The tread of a mecanum roller has to make nine separate rollers run like one round wheel.

- Wheel: 60 mm across. The rollers sit 40° apart, centred 24 mm from the axle, with their axes 45° to it.
- Core: polypropylene, 6.8 mm thick in the middle and 6 mm at 11.3 mm from it, then a 4.6 mm neck up to 12.5 mm. Its collars beyond must stay bare, as they take the thrust.
- Hub walls stand 13.05 mm from the roller's middle and must not be touched.
- Load 4.9 N on hard, smooth floors; it should grip and run quietly.
- It must stay on its core without glue. We make 108,000 a year.

Grip and quiet running ask for a soft skin, so I injection mould TPE directly round the core, with no glue and no fitting by hand.

The outline follows from the wheel. At the middle the radius is 30 - 24 = 6 mm. At 12.5 mm along the roller its axis is √(24² + 8.84²) = 25.6 mm from the axle, so with the slant of its surface allowed for, the barrel shrinks to about 4.6 mm. One arc through these three points is close enough.

At 25 mm long, each roller's axis spans 40.4° of the wheel, but as the surface slants, the barrel's line of contact spans only about 37.5° against the 40° needed. The outer edges are rounded by 0.6 mm, which brings that to about 36°. The rounded edges carry the last 2° at each end: at the changeover, 20° from the roller's middle, they still reach 24 × cos 20° + 11.9 × 0.242 + 4.08 × 0.970 + 0.6 = 29.99 mm, so the wheel is still within 0.1 mm of round. The ends stop level with the necks, so the collars stay bare and the rubber keeps at least 0.4 mm from the hub walls.

The skin is 2.6 mm thick in the middle and about 1.8 mm over the core's shoulders. There it turns in by 0.7 mm and locks itself on.

CAD program (CadQuery, mm):

```python
"""Roller tyre."""

from math import hypot, radians, sin, sqrt
import cadquery as cq

WHEEL_R = 30
ROLLER_ANGLE = 45
ROLLER_PITCH_R = 24
ROLLER_L = 25
CORE_D, CORE_WAIST_D, CORE_NECK_D, COLLAR_D, COLLAR_L = 6, 6.8, 4.6, 3.4, 0.4  # the core turns on a steel pin; pin and collars are greased with silicone grease


def roller_radius(along):
    """The barrel that gives the wheel a round outline."""
    lean = sin(radians(ROLLER_ANGLE))
    reach = hypot(ROLLER_PITCH_R, along * lean)
    return (WHEEL_R - reach) / sqrt(1 - (along * lean ** 2 / reach) ** 2)


def core_outline():
    end, collar = ROLLER_L / 2 - 1.2, ROLLER_L / 2 + COLLAR_L
    half = [(CORE_WAIST_D / 2, 0), (CORE_D / 2, end), (CORE_NECK_D / 2, end), (CORE_NECK_D / 2, ROLLER_L / 2), (COLLAR_D / 2, collar), (0, collar)]
    return cq.Workplane("XZ").polyline(half + [(r, -z) for r, z in half[:0:-1]]).close()


def make_roller_tyre():
    end = ROLLER_L / 2
    barrel = [(roller_radius(z), z) for z in (-end, 0, end)]
    outline = (
        cq.Sketch()
        .arc(*barrel)
        .segment((0, end))
        .segment((0, -end))
        .close()
        .assemble()
        .vertices(">X")
        .fillet(0.6)
        .reset()
    )
    tyre = cq.Workplane("XZ").placeSketch(outline).revolve(360, (0, 0, 0), (0, 1, 0))
    core = core_outline().revolve(360, (0, 0, 0), (0, 1, 0))
    return tyre.cut(core)


result = make_roller_tyre()
```
